The mounting face of a dispensing robot's head: it joins the upright slide to the glue valve and cartridge holder, and to whatever tool a customer fits later. 500 a year. Datum: the slide's middle; x sideways, z up.

- Slide: M4 threads at x = ±46.4, z = ±17; 4 mm dowels stand out at x = ±46.4, z = 0.
- Valve: two M4 screws at x = ±7.5, z = −151.
- Cartridge holder: its flat bracket covers x = −53 to 23 from z = −21 upward, over the slide's screws on that side. It uses M5 screws at x = −30 and 0, z = 1 and 25.
- Tooling load: 50 N down.
- The needle's tip, at z = −223, may be pushed fore or aft with 10 N while it is set; the valve's mount should move no more than 0.03 mm.
- Customers should be able to set the plate higher on the slide.

The valve hangs far below the slide, so stiffness sets the thickness. From the slide's lower screws to the valve is 134 mm. On a plate 106 × 10 mm, 10 N bends it by 10 × 134³ / (3 × 70,000 × 8,830) = 0.013 mm. The needle's tip is 72 mm lower still, and that lever adds 720 × 134² / (2 × 70,000 × 8,830) = 0.010 mm. I use 6061-T6 plate faced on both sides, so that slide and tools meet flat faces.

The plate is 207 mm high. The slide's screws sit in counterbores 4.5 mm deep, below the face, because the holder's bracket lies across two of them. There are four rows at the slide's own 34 mm spacing. Using a lower pair lifts the plate by 34 or 68 mm. Each of the three heights has its own two dowel holes of 4.03 mm, at x = ±46.4, z = 0, −34 and −68. With holes at z = 0 alone, a customer couldn't set the plate higher without pulling the slide's dowels, which are pressed into blind holes, and would then have nothing to align it.

The holder needs four M5 threads. I make nine, in a 30 × 24 mm grid, so the holder can move to the other side or another tool can take its place.

CAD program (FreeCAD, mm):

```python
"""Tool plate. Drawn with its face up, on z = 0; the brief's z is y here, and the slide's middle lies at y = 407. The two lower rows of counterbores and of dowel holes are spare."""

import FreeCAD as App
import Part
from FreeCAD import Vector

UP = Vector(0, 0, 1)
BOTH = (-1, 1)
CLEAR = {3: 3.4, 4: 4.5, 5: 5.5, 6: 6.6}
SINK = {3: 6.2, 4: 8, 5: 10}  # counterbores for ISO 4762
DOWEL_FREE = 4.03
SLIDER_SCREWS = (17, 46.4)
TOOL_W, TOOL_T, TOOL_Z, TOOL_ROWS = 106, 10, (234, 441), 4
SLIDER_Z = 551 - 144
TOOL_TAP_X, TOOL_TAP_Z = (-30, 0, 30), (432, 408, 384)
VALVE_SCREWS = (7.5, 22)


def drilled(shape, points, way, d, deep):
    """Holes that open toward way."""
    return shape.cut([Part.makeCylinder(d / 2, deep, Vector(*point), -way) for point in points])


def counterbored(shape, points, way, size, sunk, through):
    shape = drilled(shape, points, way, CLEAR[size], through)
    return drilled(shape, points, way, SINK[size], sunk)


SLIDER_DOWELS = [(0, s * SLIDER_SCREWS[1]) for s in BOTH]

rows = [SLIDER_Z + SLIDER_SCREWS[0] * (1 - 2 * k) for k in range(TOOL_ROWS)]
plate = Part.makeBox(TOOL_W, TOOL_Z[1] - TOOL_Z[0], TOOL_T, Vector(-TOOL_W / 2, TOOL_Z[0], -TOOL_T))
plate = plate.makeFillet(3, [e for e in plate.Edges if abs(e.BoundBox.ZLength - TOOL_T) < 0.01])
plate = counterbored(plate, [(s * SLIDER_SCREWS[1], z, 0) for s in BOTH for z in rows], UP, 4, 4.5, TOOL_T)
plate = drilled(plate, [(x, SLIDER_Z - 2 * k * SLIDER_SCREWS[0], 0) for _, x in SLIDER_DOWELS for k in range(TOOL_ROWS - 1)], UP, DOWEL_FREE, TOOL_T)  # two for each height of the plate
plate = drilled(plate, [(x, z, 0) for x in TOOL_TAP_X for z in TOOL_TAP_Z], UP, 5, TOOL_T)
plate = drilled(plate, [(s * VALVE_SCREWS[0], TOOL_Z[0] + VALVE_SCREWS[1], 0) for s in BOTH], UP, 4, TOOL_T)

result = plate
Part.show(result)
```
